- Axle on which a wheel-carrying arm rocks by ±3° under a factory vehicle.
- Datum: the arm's mid-plane. The arm is 20 mm thick with a 20 mm hole. On each side follow an 8 mm spacer and a ball bearing, 20 bore × 14 wide, whose outer face lies 32 mm from the datum.
- The arm, spacers and both inner rings must be clamped as one stack, 64 mm long, and turn together.
- Worst load: 2.5 kN across the pin at the arm, with a tilting moment of 93 N m from a wheel beside the arm.
- Free room in the vehicle: 40 mm beyond each bearing's outer face, with spanner access at both ends.
- Must come out toward one side for a bearing change, which is done with the arm on the bench.
- 600 a year; shocks from floor joints.

The pin is a bolt and a bearing seat in one. A 28 mm head bears on one inner ring, and an M16 × 1.5 thread at the far end draws the stack together. Its nut is self-locking, with a nylon ring, because shocks would work a plain one loose. The nut is 19.6 mm high and stands on a hard washer, 28 mm across and 2.5 mm thick, so the pin reaches 25 mm past the bearing and shows 2.9 mm beyond the nut. Undo the nut and the pin slides out toward its head.

Each bearing sees 1.25 kN from the load and 93/0.05 = 1.86 kN from the tilting moment. Taken 25 mm from the middle, that bends the 20 mm shank with 78 N m, or about 100 MPa. C45 bears this with a wide margin for shocks.

The shank is 19.98 mm, a sliding fit in the rings. It stops 3 mm short of the last bearing's face, so the nut and its washer press on the ring and never on the pin's own shoulder. A 2.8 mm relief lets the threading tool run out. Two flats, 24 mm apart, hold the head against turning. The pin is turned from bar, the flats are milled, and it is blackened.

The model, in FreeCAD:

```python
"""Pivot pin."""

import FreeCAD as App
import Part
from FreeCAD import Vector

ARM_T = 20
PIVOT_BEARING = (20, 47, 14, 28.6)  # 6204: bore, outside, width, inner ring
BLOCK_T = 20
BLOCK_GAP = 2
PIVOT_HALF = ARM_T / 2 + BLOCK_GAP + BLOCK_T
PIN_HEAD_D, PIN_HEAD_H, PIN_FLATS = 28, 7, 24
PIN_FLATS_H, PIN_THREAD, PIN_TAIL = 5, 16, 25
RELIEF_UNDER = 2.4
RELIEF_W = 2.8
SIDES = (-1, 1)


def turned(*profile):
    """A solid of revolution about z, from its (radius, z) corners."""
    points = [Vector(r, 0, z) for r, z in profile]
    face = Part.Face(Part.makePolygon(points + points[:1]))
    return face.revolve(Vector(0, 0, 0), Vector(0, 0, 1), 360)


PIN_SHOULDER = PIVOT_HALF - 3
PIN_PROFILE = [(0, -PIVOT_HALF - PIN_HEAD_H), (PIN_HEAD_D / 2 - 0.5, -PIVOT_HALF - PIN_HEAD_H), (PIN_HEAD_D / 2, -PIVOT_HALF - PIN_HEAD_H + 0.5), (PIN_HEAD_D / 2, -PIVOT_HALF),
               (PIVOT_BEARING[0] / 2 - 0.01, -PIVOT_HALF), (PIVOT_BEARING[0] / 2 - 0.01, PIN_SHOULDER - 1), (PIVOT_BEARING[0] / 2 - 1, PIN_SHOULDER), ((PIN_THREAD - RELIEF_UNDER) / 2, PIN_SHOULDER),
               ((PIN_THREAD - RELIEF_UNDER) / 2, PIN_SHOULDER + RELIEF_W), (PIN_THREAD / 2, PIN_SHOULDER + RELIEF_W), (PIN_THREAD / 2, PIVOT_HALF + PIN_TAIL - 1), (PIN_THREAD / 2 - 1, PIVOT_HALF + PIN_TAIL), (0, PIVOT_HALF + PIN_TAIL)]

pin = turned(*PIN_PROFILE)
for s in SIDES:
    corner = Vector(s * (PIN_FLATS / 2 + 5) - 5, -PIN_HEAD_D / 2, PIN_FLATS_H - 2 * PIN_HEAD_H - PIVOT_HALF)
    pin = pin.cut(Part.makeBox(10, PIN_HEAD_D, PIN_HEAD_H, corner))  # spanner flats

result = pin
Part.show(result)
```
